This spring pushes a sliding pawl into a ratchet's teeth. The pawl must feel at least 3 N at rest, and a finger pulls it back 10 mm against no more than 30 N.

Take the spool's axis at mid-width as datum: x sideways, y along the pawl, z up from the pawl's underside. The pawl is 2.66 mm thick. It has a slot from x −4 to 6 whose front edge is at y −41.4; push there, toward the spool. Pulling moves the pawl toward −y.

The handle's side plate has its inner face at x 34.4 and is 2.28 mm thick. A lug on it, 7 mm wide and centred at y −47, points down from z 9.6 to z 3.2, in a window 13 mm wide. Beyond y −53.5 the plate is solid above the pawl and can take a reaction.

It works in rain and mud. Plan for 200,000 a year.

A compression spring would need a seat behind the pawl, where there is none. The lug suggests a torsion spring: its coil sits on the lug, one leg reaches to the pawl's middle, and the other leans on the plate.

I choose 1.6 mm spring wire, plated, in 2.5 turns of 9.6 mm mean diameter. That leaves 8 mm inside for the lug and is 11.2 mm outside, within the window. The long leg turns down through the pawl's slot, about 35 mm from the coil's axis. The short heel ends on the plate's inner face, about 62 mm from the spool.

Coil and leg together give about 760 N mm per radian. Fitted with 18° of preload, the spring pushes with 760 × 0.314 / 34.7 = 7 N, and with about 13 N at full pull. More preload would overstress the wire, which is already near its limit there, so it needs a high-strength grade.

CAD program (CadQuery, mm):

```python
"""Drive spring, drawn as fitted. It is wound with the long leg 18° further toward the spool, which gives the preload."""

import cadquery as cq
from math import cos, radians, sin, sqrt

FRAME_T = 3.04
WHEEL_T = 4.76
ARM_T = 2.28
DRIVE_T = 2.66
SIDE_PLAY = 0.3
WALL_X = 26
WHEEL_X = WALL_X + FRAME_T + SIDE_PLAY
ARM_X = WHEEL_X + WHEEL_T + SIDE_PLAY
COIL_Y = 47
LUG = (7, 3.2)
SPRING_WIRE, SPRING_R, SPRING_PITCH, SPRING_TURNS, SPRING_BEND_R = 1.6, 4.8, 1.7, 2.5, 3
SPRING_DROP = 3
SPRING_NECK = 1.5
SPRING_HEEL_ANGLE = 118
SPRING_X = ARM_X + ARM_T - sqrt((SPRING_R - SPRING_WIRE / 2) ** 2 - (LUG[0] / 2) ** 2)  # the coil bears on the lug's outer corners
SPRING_LEVEL = DRIVE_T + SPRING_WIRE / 2 + 0.1
HEEL_ROOT = (
    SPRING_X - SPRING_NECK - SPRING_BEND_R * sin(radians(SPRING_HEEL_ANGLE)),
    -COIL_Y - SPRING_R - SPRING_BEND_R + SPRING_BEND_R * cos(radians(SPRING_HEEL_ANGLE)),
)
SPRING_HEEL = round((HEEL_ROOT[0] - ARM_X + SPRING_WIRE / 2) / cos(radians(SPRING_HEEL_ANGLE)), 1)  # it ends on the arm's inner face


def drive_spring_wire():
    """From the end that hooks into the pawl, through the coil, to the heel on the arm."""
    hook = (
        cq.Workplane("XZ", origin=(0, SPRING_R - COIL_Y, 0))
        .moveTo(0, SPRING_LEVEL - SPRING_BEND_R - SPRING_DROP)
        .vLine(SPRING_DROP)
        .tangentArcPoint((SPRING_BEND_R, SPRING_LEVEL), relative=False)
        .hLineTo(SPRING_X)
        .wire()
        .val()
    )
    # the coil, in half turns
    half_turn = cq.Wire.makeHelix(SPRING_PITCH, SPRING_PITCH / 2, SPRING_R, lefthand=True).Edges()[0]
    coil = [
        half_turn.moved(
            cq.Location((SPRING_X, -COIL_Y, SPRING_LEVEL + n * SPRING_PITCH / 2), (0, 0, 1), 90 - 180 * n)
        )
        for n in range(int(2 * SPRING_TURNS))
    ]
    heel = (
        cq.Workplane("XY", origin=(0, 0, SPRING_LEVEL + SPRING_PITCH * SPRING_TURNS))
        .moveTo(SPRING_X, -COIL_Y - SPRING_R)
        .hLine(-SPRING_NECK)
        .tangentArcPoint(HEEL_ROOT, relative=False)
        .polarLine(SPRING_HEEL, SPRING_HEEL_ANGLE - 180)
        .wire()
        .val()
    )
    return cq.Wire.assembleEdges([*hook.Edges(), *coil, *heel.Edges()])


result = (
    cq.Workplane("XY", origin=(0, SPRING_R - COIL_Y, SPRING_LEVEL - SPRING_BEND_R - SPRING_DROP))
    .circle(SPRING_WIRE / 2)
    .sweep(drive_spring_wire(), transition="transformed")
)
```
